This white cover forms the rear half of a delivery robot's body, from 252 to 930 mm above the floor. It meets the front shell at mid-depth (y = 0, rearward positive). Outer half width and depth are 265 and 258 mm at the foot, 258 and 240 at 520 high, and 208 and 214 at the top. A display, visible area 268 × 476 mm, is centred 655 high at y = 214 and leans back 3.7°. At 305 high sit a 60 mm fan (x = 50), a loudspeaker (x = −50) and a keyed pull with a 22 mm head (x = 0). M4 threads wait in a flange at (±112, 231), 305 high, and in a roof at (±60, 195), 923 high. Metal fins behind the seam, 5 to 8 mm forward of it, have slots 8.5 × 5 mm at 290, 440, 590, 740 and 890. Technicians remove it often. 2,000 a year.

A double-curved cover with this many details suits injection moulding at 2,000 a year. I use ABS with a 3 mm wall and 1° of draft, and lay almost everything along y, so that the mould opens straight without slides.

The screws stay few: two in deep wells at the flange and two through ledges under the cap. Between them the long seam would gape, so five ribs a side, 1.5 mm thick at the tip, end in tongues that slide forward into the fins' slots. They have lead-ins, and 0.8 mm radii at their roots. They end 20 mm behind the seam and have 0.25° of draft a side, which makes them 1.8 mm thick there, the most that a 3 mm wall hides. To come out of a straight mould they would have to run back until the curved wall swallows them. With 1.6 mm at the tip and 0.5° a side they would then be 3 mm thick 70 mm behind the seam and about 4.5 mm at their end, and would leave sink marks on the white flanks; even 1.5 mm and 0.25° would give about 3 mm at that end. The price of the short ribs is a lifter in the mould behind each. The two ledges also have 1.5 mm at the tip and 0.25° a side, which gives 1.7 mm where they meet the wall, 25 mm from their tips, and needs no lifter. At 3 mm there they would mark the rear face, just under the cap. An outer lip, 3 mm long, covers the front shell's edge.

The display's window has a 15° bevel that leads the wall down to the glass. Sprue and runner lie in this opening and are routed away, so no scar shows. Seven slots of 4.4 × 50 mm each serve fan and loudspeaker, and a 26 mm well reaches the keyed pull. Only the ledges' upright holes are drilled afterwards.

The model, in FreeCAD:

```python
"""Rear shell."""

import math
import FreeCAD as App
import Part
from FreeCAD import Vector

BODY_ROWS = ((240, 265, 258, 258), (380, 266, 254, 249), (520, 258, 246, 240), (660, 245, 236, 231), (800, 229, 226, 222), (940, 206, 214, 213))
BODY_FULL = (4, 4.5)
WALL = 3
DRAFT = 1
CORNER_R = 1.5
RIB_R = 0.8
RIB_T, RIB_DRAFT = 1.5, 0.25  # ribs and ledges: thickness at the tip, and degrees a side; the wall hides 1.8 at their roots
LIP = 3  # lap between half shells
BODY_Z = 252
CAP_Z = 930
DISPLAY_Z, DISPLAY_Y, DISPLAY_TILT = 655, 214, 3.7  # middle of its glass
DISPLAY_WINDOW = (268, 476, 28)
VENT_Z, VENT_X, VENT_PITCH, VENT_SLOT = 305, 50, 10, (4, 50)
ROOF_Z, ROOF_T = 920, 3
ROOF_TOP = ROOF_Z + ROOF_T
FLOOR_BACK_Y = 231
BACK_WELL = (112, 305)
LEDGE_X, LEDGE_Y = 60, 195
STAY_Y = -6.5
HOOK_ZS = (290, 440, 590, 740, 890)
HOOK_W = 7
HOOK_SET = 4
HOOK_TIP = -13
HOOK_HEEL = 1  # behind the middle, where a hook's tongue leaves its rib
HOOK_END = 20  # behind the middle, where the rib ends; a lifter shapes the wall behind it
KEY_WELL = (26, 2)
UP = Vector(0, 0, 1)
AFT = Vector(0, 1, 0)
FAR = 1200


def polar(radius, angle, about=(0, 0)):
    return (about[0] + radius * math.cos(math.radians(angle)), about[1] + radius * math.sin(math.radians(angle)))


def slab(x=(-FAR, FAR), y=(-FAR, FAR), z=(-FAR, FAR)):
    return Part.makeBox(x[1] - x[0], y[1] - y[0], z[1] - z[0], Vector(x[0], y[0], z[0]))


def peg(point, way, d, length, draft=DRAFT):
    """A round boss or pin of diameter d at point, which widens along way by its draft."""
    if draft:
        return Part.makeCone(d / 2, d / 2 + length * math.tan(math.radians(draft)), length, point, way)
    return Part.makeCylinder(d / 2, length, point, way)


def rounded_rectangle(width, length, radius):
    x, y = width / 2 - radius, length / 2 - radius
    corners = [(x, y), (-x, y), (-x, -y), (x, -y)]
    if not radius:
        return Part.makePolygon([Vector(*p, 0) for p in corners + corners[:1]])
    edges = []
    for k, corner in enumerate(corners):
        angle = 90 * (k + 1)
        edges.append(Part.makeCircle(radius, Vector(*corner, 0), UP, angle - 90, angle))
        start = Vector(*polar(radius, angle, corner), 0)
        end = Vector(*polar(radius, angle, corners[(k + 1) % 4]), 0)
        edges.append(Part.makeLine(start, end))
    return Part.Wire(edges)


def block(plane, width, length, radius, height, draft=DRAFT):
    """A rounded rectangle on plane that widens along its normal by its draft."""
    rims = []
    for rise in (0, height):
        grow = rise * math.tan(math.radians(draft))
        rim = rounded_rectangle(width + 2 * grow, length + 2 * grow, radius + grow if radius else 0)
        rim.Placement = plane * App.Placement(Vector(0, 0, rise), App.Rotation())
        rims.append(rim)
    return Part.makeLoft(rims, True, True)


def half_plan(half, depth, full, inset=0.0, lean=0.0):
    """Points of half a rounded square, from +x to -x, moved inward by inset; lean is the draft from its ends."""
    points = []
    for k in range(17):
        c, s = math.cos(k * math.pi / 16), math.sin(k * math.pi / 16)
        r = (abs(c) ** full + s ** full) ** (-1 / full)
        u, v = r * c, r * s
        normal = Vector(math.copysign(abs(u) ** (full - 1), u) / half, v ** (full - 1) / abs(depth), 0)
        normal.normalize()
        points.append(((half - lean * abs(depth) * v) * u - inset * normal.x, math.copysign(abs(depth) * v - inset * normal.y, depth)))
    return points


def spline(points, first, last):
    """The cubic spline through points at the parameters 0, 1, 2..., with the derivatives first and last at its ends."""
    n = len(points) - 1
    poles = list(points)
    for _ in range(40):  # each round brings the poles some four times closer
        for i in range(n + 1):
            before = poles[i - 1] if i > 0 else poles[1] - first * 2
            after = poles[i + 1] if i < n else poles[n - 1] + last * 2
            poles[i] = (points[i] * 6 - before - after) * 0.25
    poles = [points[0], points[0] + first * (1 / 3)] + poles[1:n] + [points[n] - last * (1 / 3), points[n]]
    curve = Part.BSplineCurve()
    curve.buildFromPolesMultsKnots(poles, [4] + [1] * (n - 1) + [4], [float(k) for k in range(n + 1)], False, 3)
    return curve.toShape()


def plan(z, half, front, back, full, inset=0.0, lean=DRAFT):
    """The outline at height z."""
    edges, slope = [], math.tan(math.radians(lean))
    for way, depth, power in ((-1, front, full[0]), (1, back, full[1])):
        points = [Vector(x, y, z) for x, y in half_plan(half, way * depth, power, inset, slope)]
        step = depth * math.tan(math.pi / 16) * 0.99
        edges.append(spline(points, Vector(-slope, way, 0) * step, Vector(-slope, -way, 0) * step))
    return Part.Wire(edges)


def skin(inset=0.0):
    """The solid inside the body's skin, moved inward by inset."""
    return Part.makeLoft([plan(*row, BODY_FULL, inset) for row in BODY_ROWS], True, False, False, 8)


def facing(x, y, z, tilt=0):
    """A plane at a point that faces aft, tilted up by tilt."""
    return App.Placement(Vector(x, y, z), App.Rotation(Vector(1, 0, 0), tilt - 90))


WELL_FLOOR = 2.5
WELL_IN = 9
WELL_OUT = 13
BACK_SEATS = [Vector(s * BACK_WELL[0], FLOOR_BACK_Y + WELL_FLOOR, BACK_WELL[1]) for s in (-1, 1)]
DISPLAY_PLANE = facing(0, DISPLAY_Y, DISPLAY_Z, DISPLAY_TILT)


def wells(seats, way, share, length=80):
    """Screw wells that open along way. share 0: their hollows; 1: their outsides."""
    return [peg(p - way * (WELL_FLOOR * share), way, WELL_IN + (WELL_OUT - WELL_IN) * share, length) for p in seats]


def well_holes(seats, way, d):
    return [peg(p - way * (WELL_FLOOR + 1), way, d, WELL_FLOOR + 2, 0) for p in seats]


def display_frame(share):
    """The bevel round the display. share 0: its show face; 1: its back."""
    width, height, radius = DISPLAY_WINDOW
    plane = DISPLAY_PLANE * App.Placement(Vector(0, 0, 3 * share - 2.5), App.Rotation())
    return block(plane, width + 6 * share, height + 6 * share, radius + 3 * share, 40, 15)


def ledges(places, z):
    """Tabs that lie on a plate and run aft into the wall."""
    rise = RIB_T / 2 + 25 * math.tan(math.radians(RIB_DRAFT))  # half their thickness at the wall
    return [block(facing(x, y - 9, z + rise), 22, RIB_T, 0, 60, RIB_DRAFT) for x, y in places]


def key_well(share):
    """Round the keyed pull. share 0: its hollow; 1: its outside."""
    bore, wall = KEY_WELL
    return peg(Vector(0, FLOOR_BACK_Y + 1, VENT_Z), AFT, bore + 2 * wall * share, 40)


def hook_root(room, z):
    """The inner edge of the seam's hook at the height z."""
    ray = Part.makeLine(Vector(0, STAY_Y, z), Vector(FAR, STAY_Y, z)).common(room)
    return round(max(v.X for v in ray.Vertexes)) - HOOK_SET - HOOK_W


def seam_hook(side, root, z, width, tip):
    """A short rib on the flank behind the seam, and its tongue, which reaches forward to y = tip and ends in a lead-in."""
    rib = block(facing(side * (root + 20), tip, z), 40, RIB_T, 0, HOOK_END - tip, RIB_DRAFT)
    spare = [(root + width + 40, tip - 1), (root + width - 2, tip - 1), (root + width, tip + 2), (root + width + 0.2, HOOK_HEEL), (root + width + 40, HOOK_HEEL)]
    outline = Part.makePolygon([Vector(side * x, y, z - 5) for x, y in spare + spare[:1]])
    return rib.cut(Part.Face(outline).extrude(Vector(0, 0, 10)))


def rib_roots(part):
    """The edges from heel to end in which the hooks' ribs meet the wall."""
    return [
        e for e in part.Edges
        if abs(e.Length - (HOOK_END - HOOK_HEEL)) < 0.5
        and abs(e.CenterOfMass.y - (HOOK_END + HOOK_HEEL) / 2) < 0.5
        and any(abs(e.CenterOfMass.z - z) < RIB_T for z in HOOK_ZS)
    ]


def hollowed(room):
    """The room less the display's frame, with the corners between them rounded."""
    rest = room.cut(display_frame(1))
    to_display = DISPLAY_PLANE.inverse()
    # only where the frame meets the skin do both ends lie well behind the glass
    corners = [e for e in rest.Edges if e.Vertexes and all(to_display.multVec(v.Point).z > 3 for v in e.Vertexes)]
    return rest.makeFillet(CORNER_R, corners)


def lap():
    """What is cut from the rear shell at the seam: it keeps its outer half wall."""
    return skin(WALL / 2 - 0.1).common(slab(y=(-20, 0.3)))


def make_rear_shell():
    room = skin(WALL)
    tabs = ledges([(s * LEDGE_X, LEDGE_Y) for s in (-1, 1)], ROOF_TOP)
    shell = skin().common(slab(y=(-LIP, FAR), z=(BODY_Z, CAP_Z)))
    shell = shell.cut(lap())
    shell = shell.cut(hollowed(room).cut([key_well(1), *tabs, *wells(BACK_SEATS, AFT, 1, 40)]))
    shell = shell.cut([display_frame(0), key_well(0), *wells(BACK_SEATS, AFT, 0, 40)])

    hook_skin = skin(WALL / 3)
    hooks = []
    for z in HOOK_ZS:
        root = hook_root(room, z)
        hooks += [seam_hook(s, root, z, HOOK_W, HOOK_TIP).common(hook_skin) for s in (-1, 1)]
    shell = shell.fuse(hooks)
    shell = shell.makeFillet(RIB_R, rib_roots(shell))

    shell = shell.cut([block(facing(s * VENT_X + k * VENT_PITCH, 240, VENT_Z), *VENT_SLOT, 1.5, 20) for s in (-1, 1) for k in range(-3, 4)])
    return shell.cut(well_holes(BACK_SEATS, AFT, 4.5) + [peg(Vector(s * LEDGE_X, LEDGE_Y, ROOF_Z), UP, 4.5, 9, 0) for s in (-1, 1)])


result = make_rear_shell()
Part.show(result)
```
